A water-fed wheel rolls on the concrete behind our inspection robot. It is 20 mm wide and 28 mm across its 3 mm felt, and is split at mid-width. Your half is the plain one; the other has the water channels and a centring spigot, 13.96 mm in diameter and 1.5 mm long.

From the joint face: a 4 x 9 x 4 mm ball bearing ends flush at 10 mm. Inboard of it a 4 x 8 x 2 mm lip seal must keep the water in the middle of the wheel. The fixed shaft is 3.98 mm. The halves are glued together, and the felt on them.

The wheel is pressed on with up to 3 N and may take a 20 N knock from the side. It is always wet, and metal touching the water would disturb the reading. Five a year.

It is turned from PVC, which stands constant wetting, glues well and keeps metal out of the water. The outside is 22 mm, which with 3 mm of felt makes 28.

The bearing's seat is 8.96 mm, a light press fit, and 4 mm deep. Behind it the bore steps down to 8 mm for the seal and ends 3.9 mm from the joint face. The seal has 2.1 mm of room, and the bearing's outer ring shuts it in, so it needs no retainer. A 4.5 mm bore passes the shaft with 0.26 mm all round.

On the joint face a 14 mm recess takes the spigot with 0.04 mm of play, so that both bearings line up. It is 2 mm deep, so the spigot can't bottom before the faces meet, and 1.9 mm of wall remains behind it. The recess is cut in the second set-up, and its mouth is chamfered to start the spigot.

CAD program (FreeCAD, mm):

```python
"""Wheel half."""

import FreeCAD as App
import Part
from FreeCAD import Vector

BEARING_D = 9
BEARING_W = 4
BEARING_SEAT = BEARING_D - 0.04  # press fit in plastics
LEAD_IN = 0.3
ROLLER_D = 28
ROLLER_W = 20
FELT_T = 3
ROLLER_BODY_D = ROLLER_D - 2 * FELT_T
SEAL_D = 8
SEAL_W = 2
ROLLER_BORE = 4.5
WELL_DEPTH = 2
RECESS_D = 14


def rod(d, z0, z1):
    """Cylinder along z."""
    return Part.makeCylinder(d / 2, z1 - z0, Vector(0, 0, z0))


def circles(part, d):
    """The round edges of that diameter, lowest first."""
    edges = [e for e in part.Edges if isinstance(e.Curve, Part.Circle) and abs(e.Curve.Radius - d / 2) < 1e-4]
    return sorted(edges, key=lambda e: e.CenterOfMass.z)


GLAND_Z = ROLLER_W / 2 - BEARING_W - SEAL_W - 0.1


def wheel_body():
    """Half of the wheel, with its joint face on z = 0. The bearing's outer ring shuts the seal in."""
    top = ROLLER_W / 2
    half = rod(ROLLER_BODY_D, 0, top)
    half = half.cut(rod(BEARING_SEAT, top - BEARING_W, top))
    half = half.cut(rod(SEAL_D, GLAND_Z, top))
    half = half.cut(rod(ROLLER_BORE, 0, top))
    return half.makeChamfer(LEAD_IN, [circles(half, BEARING_SEAT)[-1], circles(half, ROLLER_BODY_D)[-1]])


half = wheel_body()
half = half.cut(rod(RECESS_D, 0, WELL_DEPTH))
half = half.makeChamfer(LEAD_IN, [circles(half, RECESS_D)[0]])

result = half
Part.show(result)
```
